Two cabinet doors lock against a middle post that must come out when the equipment panel is changed; one of these parts holds the post at its top and one at its foot. Taking the opening's edge as datum, the frame bar covers 30 mm beyond it and the post, 60 mm wide, ends on it; both are 6 mm thick and flush, and the post has a 6.6 mm hole 11 mm from its end for an M6 × 12 screw from the front. The locks pull each end outward with about 150 N, the opening is 974 mm high and must pass a panel of 920 mm, and 40 are needed a year.

The screw comes from the front. With the doors open a hand can reach round the post to hold a nut, but a loose nut takes that second hand and can drop among the equipment, so the part carries the thread itself. It is a 60 × 44 mm plate of 6 mm S235, laser-cut and tapped M6. The 12 mm screw passes 6 mm of post and fills all 6 mm of thread.

It lies behind the frame, centred on the opening's edge. Half its height, 22 mm, is welded to the frame bar, and the other half stands into the opening as a ledge for the post. It is as wide as the post, so it backs the post's whole end.

The panel limits that ledge. Two of 22 mm leave 974 − 44 = 930 mm, 10 more than the panel needs. The thread sits 11 mm from the edge, in the middle of the ledge.

The model, in FreeCAD:

```python
"""Mullion lug."""

import FreeCAD as App
import Part
from FreeCAD import Vector

MULLION_LUG = (60, 44, 6)
MULLION_SCREW = MULLION_LUG[1] / 4


def plate(w, h, t, holes=(), d=0):
    """A rectangular plate with one size of hole."""
    piece = Part.makeBox(w, h, t, Vector(-w / 2, -h / 2, -t / 2))
    for x, y in holes:
        piece = piece.cut(Part.makeCylinder(d / 2, t + 2, Vector(x, y, -t / 2 - 1)))
    return piece


result = plate(*MULLION_LUG, [(0, MULLION_SCREW)], 6)
Part.show(result)
```
